- Housing of a three-jaw air gripper. Datum: bore axis and underside (z 0); angles from jaw 1; sizes in mm.
- Jaws at 0, 120, 240°: T-shaped, foot 17.6 × 3.9, shank 11.4 wide, sliding radially on z 44; finger faces at z 63.5.
- Below each jaw: a 9.8 wide lever on a 6 × 30 pin, radius 23.5, z 36.5, and a floor at z 28.5.
- Outer end of each lever slot: a 9.9 wide plug, held by an M3 cap screw from the side, radius 37.2, z 36.5.
- Piston for a 63 H7 cylinder, stopping at z 21; its 18 rod passes upward. The rod's head is a 19 hub with three lobes, 9.2 wide, that reach radius 15.3 in the lever slots.
- Base: six M4 screws, radius 36, from 30° every 60°; two 3 mm dowels at 0 and 130°, same radius; a 62.95 spigot, 4.5 high, in the cylinder; two air feeds, radius 35.5, at the air fittings' angles, each sealed by a 3 × 1 O-ring let into the housing.
- Robot plate: M5 bolts, radius 36, at 60, 180, 300°, tightened from above.
- Cover: 20.9 spigot, M3 screws at radius 13.5, same angles.
- M5 air fittings: 223.5°, z 18; 196.5°, z 6.5.
- 6.9 bar; 2,860 N on one pin; light; 500 yearly.

The body must be light, hold air and guide hardened steel. I use 7075-T6 bar, turned from both ends, then milled and cross-drilled, and hard anodised so that the jaws and rod can run in it directly.

It is 85 mm across and 58.5 mm high, which leaves the finger faces 5 mm proud. The 63 mm cylinder leaves 1.75 mm of wall at the bolt holes; even there 6.9 bar gives only about 12 MPa. A 7.5 mm wall above the cylinder guides the rod and holds its seal.

Each T slot has a 10 mm lever slot below it. Three open pockets, 30 mm deep, let the bolts be tightened from above. They also let each pivot pin enter from the side, and an M4 screw from the top locks it. The pins press on their seats with at most about 40 MPa, so no bushes are needed. The pocket walls are finely grooved, and four small holes follow each rim.

CAD program (FreeCAD, mm):

```python
"""Body."""

import math
import FreeCAD as App
import Part
from FreeCAD import Vector

JAW_ANGLES = (0, 120, 240)
POCKET_ANGLES = (60, 180, 300)
BREAK = 0.3  # edge breaks and the lead-ins of holes
LEAD = 0.5  # lead-ins of seats and slots
SEAT_LEAD = 0.2  # lead-ins where there is little room
SEAL_RISE, SEAL_LEAD = 0.45, 1.2  # the cone that leads an O-ring in starts clear of the ring
BODY_D, BODY_H = 85, 58.5
TOP_D, TAPER_H, TOP_R = 81, 8.5, 0.8
BORE_D, ROOF_Z, ROOF_R = 63, 21, 0.4  # cylinder
ROD_D = 18
HEAD_ROOM_D = 21  # room for the rod's head
GUIDE_Z, NECK_W, TEE_W, TEE_H = 44, 11.5, 18, 4
SLOT_W, FLOOR_Z = 10, 28.5  # lever slots; the pockets have the same floor
POCKET_X, POCKET_R, POCKET_FILLET, POCKET_BREAK = 46.5, 16, 1, 0.5
RIDGE_PITCH, RIDGE_W, RIDGE_DEPTH, RIDGE_COUNT = 1, 0.5, 0.2, 28
RIDGE_Z = FLOOR_Z + 1.3
SILL_TURN, SLOT_SILL_TURN = 32, 7.4  # chamfers on the outer edges of the pockets' and the slots' floors: angles about the axis
SILL_REACH = 2.5  # their cutter's depth
RIM_HOLE_D, RIM_HOLE_MOUTH, RIM_HOLE_R, RIM_HOLE_ANGLES = 2, 3, 18.6, (-41, -10, 10, 41)
RIM_HOLE_DEPTH = 3
BOLT_R, BOLT_D = 36, 5.5  # clearance holes for three M5 bolts, ISO 273 medium
PIVOT_X, PIVOT_Z = 23.5, 36.5
PIVOT_D, PIVOT_L = 6, 30  # ISO 8734 dowel in an H7 seat
CROSS_D, CROSS_MOUTH = 6.5, 8  # the cross holes as they open in the pockets' walls
CROSS_MOUTH_Y = 23.7  # where a cross hole's countersink has that diameter
LOCK_Y, LOCK_HOLE_D = -12.4, 5
LOCK_D = 4
LOCK_THREAD_Z = 48
DOWEL_D = 3
DOWEL_SEAT_D = 2.98
SEAT_REAM_PAST, SEAT_DRILL_PAST = 0.5, 1.2  # room under a pressed dowel
PLUG_X = 37.2
PLUG_SCREW_D = 3
PLUG_SEAT_Y = 7.5
OVAL_D = 6.2  # that screw's counterbore, which breaks out of the skin as an oval
LIP_X, LIP_Y, LIP_D = 38.6, 12.1, 5  # a small flat blunts the oval's thin lip
COVER_SCREW_R, COVER_SCREW_D = 13.5, 3
BASE_SCREW_ANGLES = range(30, 360, 60)
BASE_SCREW_D = 4
BASE_DOWEL_ANGLES = (0, 130)
BASE_DOWEL_L = 10
BASE_DOWEL_PROUD = 3.5
PORT_ANGLES, PORT_HEIGHTS = (223.5, 196.5), (18, 6.5)  # closing port, opening port
PORT_D, SPOT_D, SPOT_DEPTH = 5, 12.5, 0.8
PORT_THREAD_L, PORT_DRILL_L, ORIFICE_D = 5, 8, 2.5
ORIFICE_SHIFTS = (0.6, -0.6)  # above each port's axis, which keeps them clear of the piston seal's track
FEED_R = 35.5
FEED_D = 2
ROD_SEAL = (ROD_D, 2, 21.3, 2.5, (ROOF_Z + FLOOR_Z) / 2)
FEED_SEAL = (3, 1, 5, 0.75)
PITCH = {3: 0.5, 4: 0.7, 5: 0.8}
CLEARANCE = {3: 3.4, 4: 4.5}
COVER_THREAD_L, BASE_THREAD_L, DRILL_PAST = 7, 15, 2.5
X_AXIS, Y_AXIS, Z_AXIS = Vector(1, 0, 0), Vector(0, 1, 0), Vector(0, 0, 1)


def polar(r, angle):
    return r * math.cos(math.radians(angle)), r * math.sin(math.radians(angle))


def around(angles, x=0, y=0, z=0):
    """The place (x, y, z) in the frame of each of these directions, with x along it."""
    return [App.Placement(Vector(), App.Rotation(Z_AXIS, a)) * App.Placement(Vector(x, y, z), App.Rotation())
            for a in angles]


def placed(shape, places):
    """A copy of the shape at each of these places."""
    return [shape.transformed(p.toMatrix()) for p in places]


def groove(seal, d):
    """Corners of an O-ring's groove in a face of diameter d, from below."""
    _, _, root, width, z = seal
    return [(d / 2, z - width / 2), (root / 2, z - width / 2), (root / 2, z + width / 2), (d / 2, z + width / 2)]


def turned(profile, angle=360):
    """The solid that a profile of (radius, height) sweeps about z."""
    points = [Vector(x, 0, z) for x, z in profile]
    return Part.Face(Part.makePolygon(points + points[:1])).revolve(Vector(), Z_AXIS, angle)


def circles(solid, radius, z):
    """The solid's round edges of this radius at this height."""
    return [e for e in solid.Edges if isinstance(e.Curve, Part.Circle)
            and abs(e.Curve.Radius - radius) < 1e-4 and abs(e.Curve.Center.z - z) < 1e-4]


def point_length(d):
    """Height of a 118 degree drill point."""
    return d / 2 / math.tan(math.radians(59))


def drilled(*steps, lead=BREAK, point=True):
    """The room of a hole that runs down from z = 0: steps of (diameter, depth), a lead-in and a drill point."""
    r, z = steps[0][0] / 2, -lead
    profile = [(0, 0), (r + lead, 0)] if lead else [(0, 0)]
    for d, depth in steps:
        profile += [(d / 2, z), (d / 2, -depth)]
        z = -depth
    return turned(profile + [(0, z - point * point_length(steps[-1][0]))])


def tapped(d, length, lead=BREAK):
    return drilled((d, length), (d - PITCH[d], length + DRILL_PAST), lead=lead)


def dowel_seat(depth):
    return drilled((DOWEL_SEAT_D, depth + SEAT_REAM_PAST), (DOWEL_D - 0.2, depth + SEAT_DRILL_PAST), lead=SEAT_LEAD)


def rim_holes():
    """The small holes along a pocket's rim, with the pocket on +x."""
    return [(POCKET_X - x, y) for x, y in (polar(RIM_HOLE_R, a) for a in RIM_HOLE_ANGLES)]


def pocket_room():
    """A bolt pocket about its own axis: a blended floor, a ridged wall and a chamfered rim."""
    wall = []
    for k in range(RIDGE_COUNT):
        z = RIDGE_Z + k * RIDGE_PITCH
        wall += [(POCKET_R, z), (POCKET_R + RIDGE_DEPTH, z), (POCKET_R + RIDGE_DEPTH, z + RIDGE_W), (POCKET_R, z + RIDGE_W)]
    room = turned([(0, FLOOR_Z), (POCKET_R, FLOOR_Z), *wall, (POCKET_R, BODY_H - POCKET_BREAK),
                   (POCKET_R + 2 * POCKET_BREAK, BODY_H + POCKET_BREAK), (0, BODY_H + POCKET_BREAK)])
    return room.makeFillet(POCKET_FILLET, circles(room, POCKET_R, FLOOR_Z))


def sill_chamfer(turn):
    """What a 90 degree cutter takes off the outer edge of a floor that lies on +x."""
    reach = SILL_REACH
    x, z = BODY_D / 2 - POCKET_BREAK + reach, FLOOR_Z - reach
    cut = turned([(x, z), (x + reach, FLOOR_Z), (x - reach, FLOOR_Z)], turn).rotated(Vector(), Z_AXIS, -turn / 2)
    ends = placed(Part.makeCone(0, reach, reach), around((-turn / 2, turn / 2), x, 0, z))
    return cut.fuse(ends).removeSplitter()


r, bore = BODY_D / 2, BORE_D / 2
_, _, recess_d, recess_h = FEED_SEAL
outward = App.Placement(Vector(), App.Rotation(Y_AXIS, 90))
downward = App.Placement(Vector(), App.Rotation(X_AXIS, 180))
sides = [App.Placement(Vector(), App.Rotation(X_AXIS, a)) for a in (-90, 90)]  # turn a hole's mouth to +y, to -y

body = turned([(bore + SEAL_RISE, 0), (r - BREAK, 0), (r, BREAK), (r, BODY_H - TAPER_H), (TOP_D / 2, BODY_H),
               (HEAD_ROOM_D / 2 + LEAD, BODY_H), (HEAD_ROOM_D / 2, BODY_H - LEAD), (HEAD_ROOM_D / 2, FLOOR_Z),
               (ROD_D / 2 + LEAD, FLOOR_Z), (ROD_D / 2, FLOOR_Z - LEAD), *groove(ROD_SEAL, ROD_D)[::-1],
               (ROD_D / 2, ROOF_Z + BREAK), (ROD_D / 2 + BREAK, ROOF_Z), (bore, ROOF_Z), (bore, SEAL_LEAD)])
body = body.makeFillet(ROOF_R, circles(body, bore, ROOF_Z))
body = body.makeFillet(TOP_R, circles(body, TOP_D / 2, BODY_H))

# T slots, with the lever slots under them
half = [(SLOT_W / 2, FLOOR_Z), (SLOT_W / 2, GUIDE_Z), (TEE_W / 2, GUIDE_Z), (TEE_W / 2, GUIDE_Z + TEE_H),
        (NECK_W / 2 + LEAD, GUIDE_Z + TEE_H), (NECK_W / 2, GUIDE_Z + TEE_H + LEAD), (NECK_W / 2, BODY_H)]
points = [Vector(0, y, z) for y, z in half] + [Vector(0, -y, z) for y, z in reversed(half)]
slot = Part.Face(Part.makePolygon(points + points[:1])).extrude(Vector(r + 1, 0, 0))
for tool in placed(slot, around(JAW_ANGLES)):
    body = body.cut(tool)
body = body.cut(placed(sill_chamfer(SLOT_SILL_TURN), around(JAW_ANGLES)))

# Bolt pockets
body = body.cut(placed(pocket_room(), around(POCKET_ANGLES, POCKET_X)))
body = body.cut(placed(sill_chamfer(SILL_TURN), around(POCKET_ANGLES)))
body = body.cut(placed(drilled((BOLT_D, FLOOR_Z)), around(POCKET_ANGLES, BOLT_R, 0, FLOOR_Z)))
body = body.cut(placed(drilled((RIM_HOLE_D, RIM_HOLE_DEPTH), lead=(RIM_HOLE_MOUTH - RIM_HOLE_D) / 2),
                       [p for x, y in rim_holes() for p in around(POCKET_ANGLES, x, y, BODY_H)]))

# Pivot seats, their lock screws, and the screws of the slot plugs
sink = (CROSS_MOUTH - CROSS_D) / 2
cross = turned([(0, 0), (PIVOT_D / 2, 0), (PIVOT_D / 2, PIVOT_L / 2), (CROSS_D / 2, PIVOT_L / 2 + BREAK / 2),
                (CROSS_D / 2, CROSS_MOUTH_Y - sink), (CROSS_MOUTH / 2 + 1, CROSS_MOUTH_Y + 1),
                (CROSS_MOUTH / 2 + 1, r), (0, r)])
body = body.cut(placed(cross, [p * side for p in around(JAW_ANGLES, PIVOT_X, 0, PIVOT_Z) for side in sides]))
body = body.cut(placed(drilled((LOCK_HOLE_D, BODY_H - LOCK_THREAD_Z), (LOCK_D, BODY_H - PIVOT_Z), lead=LEAD, point=False),
                       around(JAW_ANGLES, PIVOT_X, LOCK_Y, BODY_H)))
body = body.cut(placed(drilled((OVAL_D, r - PLUG_SEAT_Y), (CLEARANCE[PLUG_SCREW_D], r), lead=0, point=False),
                       [p * sides[0] for p in around(JAW_ANGLES, PLUG_X, r, PIVOT_Z)]))
body = body.cut(placed(drilled((LIP_D, r - LIP_Y), lead=0, point=False),
                       [p * sides[0] for p in around(JAW_ANGLES, LIP_X, r, PIVOT_Z)]))

# Air ports, each with an orifice into the cylinder and a feed from the base
for angle, z, shift in zip(PORT_ANGLES, PORT_HEIGHTS, ORIFICE_SHIFTS):
    body = body.cut(placed(drilled((SPOT_D, SPOT_DEPTH), lead=0, point=False),
                           [p * outward for p in around([angle], r, 0, z)]))
    body = body.cut(placed(drilled((PORT_D, PORT_THREAD_L), (PORT_D - PITCH[PORT_D], PORT_DRILL_L), point=False),
                           [p * outward for p in around([angle], r - SPOT_DEPTH, 0, z)]))
    body = body.cut(placed(drilled((ORIFICE_D, r - bore + 1), lead=0),
                           [p * outward for p in around([angle], r, 0, z + shift)]))
    body = body.cut(placed(drilled((recess_d, recess_h), (FEED_D, z), lead=0),
                           [p * downward for p in around([angle], FEED_R)]))

# Cover and base fixings
body = body.cut(placed(tapped(COVER_SCREW_D, COVER_THREAD_L, lead=0), around(POCKET_ANGLES, COVER_SCREW_R, 0, BODY_H)))
body = body.cut(placed(tapped(BASE_SCREW_D, BASE_THREAD_L), [p * downward for p in around(BASE_SCREW_ANGLES, BOLT_R)]))
body = body.cut(placed(dowel_seat(BASE_DOWEL_L - BASE_DOWEL_PROUD),
                       [p * downward for p in around(BASE_DOWEL_ANGLES, BOLT_R)]))

result = body.removeSplitter()
Part.show(result)
```
